A drone's forward camera needs a holder that keeps its picture level and its lens behind glass. Distances run back from the front of the trim ring, on the lens axis. The lens module is 9.4 mm across at the front. Its 10.6 mm collar has its front face at 3.2 mm, and its square sensor housing, 8.5 mm a side, lies between 7 and 11 mm. A cover glass 12 mm across has its rear face at 1.6 mm, and the trim ring, 12.25 mm in bore, ends at 2.2 mm. The holder enters a 14.9 mm hole in the body from inside. Behind it, the two body shells close to a level 1 mm gap whose middle is 5.2 mm above the axis, with 1.7 mm screws 12 mm to each side at 20.5 mm. Falls of 1 m are expected, and 100,000 holders are needed a year.

Two things matter here: the sensor must not roll, and the holder must not move in a fall.

Eight ribs inside the tube, two at each corner of the sensor, leave a square for the 8.5 mm housing, which opens with the draft from 8.60 mm at its front to 8.68 mm at its rear. That limits roll to about 0.10 / 8.5 rad, or 0.7°. The ribs stand clear of the round collar, which goes past them to a shoulder at 3.2 mm.

The tube is 14.6 mm across at the rear and tapers to 14.3 mm, so it slides easily into the body's hole. A 12.15 mm land at the front carries the glass and centres the trim ring.

Two ears, about 1 mm thick at the screws, fill the gap and are clamped when the shells close. Their 2 mm forks are open to the rear, so the mould's core forms them together with the bore. An ABS moulding does all this without slides.

The part in CadQuery (millimetres):

```python
"""Lens barrel. Its axis is z, with the trim ring's front on z = 0, the rear toward -z and +y up.

SEAM_Z, LENS_Y, LENS_Z and NOSE_SCREWS are places in the drone, where y runs to the tail and z up.
"""

import math
import cadquery as cq

SEAM_Z = 34
WALL = 1.0
DRAFT = 0.6
LENS_Y = -65
LENS_Z = 28.3
BARREL_D = 14.6
BEZEL_LENGTH = 2.2
LENS_D = 9.4
BARREL_LENGTH = 16
GLASS_D = 12
GLASS_T = 0.6
SENSOR_SIDE = 8.5
LENS_COLLAR_D = 10.6
SENSOR_RIB_Z, SENSOR_RIB_GAP = -12.5, 4.4  # two ribs flank each corner of the square sensor
EAR_WIDEST_Z = 0.4 - BARREL_LENGTH
SCREW_HOLE_D = 2
NOSE_SCREWS = [(12, -44.5), (-12, -44.5)]


def tan(degrees):
    return math.tan(math.radians(degrees))


def pin(d, z0, z1, draft=0.0):
    """A round feature of diameter d at z0, which narrows by the draft toward z1."""
    end_radius = d / 2 - abs(z1 - z0) * tan(draft)
    profile = cq.Workplane("XZ").polyline([(0, z0), (d / 2, z0), (end_radius, z1), (0, z1)]).close()
    return profile.revolve(360, (0, 0, 0), (0, 1, 0))


def block(width, depth, z, draft, y=0):
    """A block centred on x = 0 and on y, which narrows by the draft from the first z to the second."""
    lean = abs(z[1] - z[0]) * tan(draft)
    return (
        cq.Workplane("XY", origin=(0, y, z[0]))
        .rect(width, depth)
        .workplane(offset=z[1] - z[0])
        .rect(width - 2 * lean, depth - 2 * lean)
        .loft(ruled=True)
    )


seat, ear_y, (x, ear_z) = -WALL - GLASS_T, SEAM_Z - WALL / 2 - LENS_Z, (NOSE_SCREWS[0][0], LENS_Y - NOSE_SCREWS[0][1])

# forked, and clamped between the shells by the nose screws
slot = (
    cq.Workplane("XZ")
    .moveTo(x, ear_z - 2)
    .slot2D(4 + SCREW_HOLE_D, SCREW_HOLE_D, 90)
    .extrude(2 * BARREL_D, both=True)
)
outline = (
    cq.Workplane("XZ")
    .polyline([
        (4.5, 6 - BARREL_LENGTH),
        (x + 2.6, EAR_WIDEST_Z),
        (x + 2.5, ear_z - 2.2),
        (x - 2.6, ear_z - 2.2),
        (4.5, -BARREL_LENGTH),
    ])
    .close()
    .extrude(BARREL_D, both=True)
    .cut(slot)
    .mirror("YZ", union=True)
)
ears = (
    block(4 * x, WALL + 0.1, (EAR_WIDEST_Z, -BARREL_LENGTH - 8), DRAFT, ear_y)
    .union(block(4 * x, WALL + 0.1, (EAR_WIDEST_Z, -BARREL_LENGTH + 8), DRAFT, ear_y))
    .intersect(outline)
)

# they pass the module's round collar and hold its square sensor level
shoulder, rear = -BEZEL_LENGTH - WALL, SENSOR_RIB_Z
gap = block(BARREL_D, SENSOR_RIB_GAP, (shoulder, rear), -DRAFT)
ribs = (
    pin(BARREL_D - WALL, rear, shoulder)
    .cut(pin(LENS_COLLAR_D + 0.15, shoulder, rear, -DRAFT))
    .cut(pin(BARREL_D - 2 * WALL + 0.2, rear, rear + 1.2, 40))
    .cut(block(SENSOR_SIDE + 0.02, SENSOR_SIDE + 0.02, (shoulder, rear), -DRAFT))
    .cut(block(SENSOR_SIDE, SENSOR_SIDE, (rear + 1.5, rear), -20))
    .cut(gap)
    .cut(gap.rotate((0, 0, 0), (0, 0, 1), 90))
)

barrel = (
    pin(BARREL_D, -BARREL_LENGTH, -BEZEL_LENGTH, DRAFT)
    .union(pin(GLASS_D + 0.15, -BEZEL_LENGTH, seat))
    .union(ears)
    .cut(pin(BARREL_D - 2 * WALL, -BARREL_LENGTH, shoulder, DRAFT))
    .cut(pin(LENS_D + 0.1, shoulder, seat))
    .union(ribs)
)

result = barrel
```
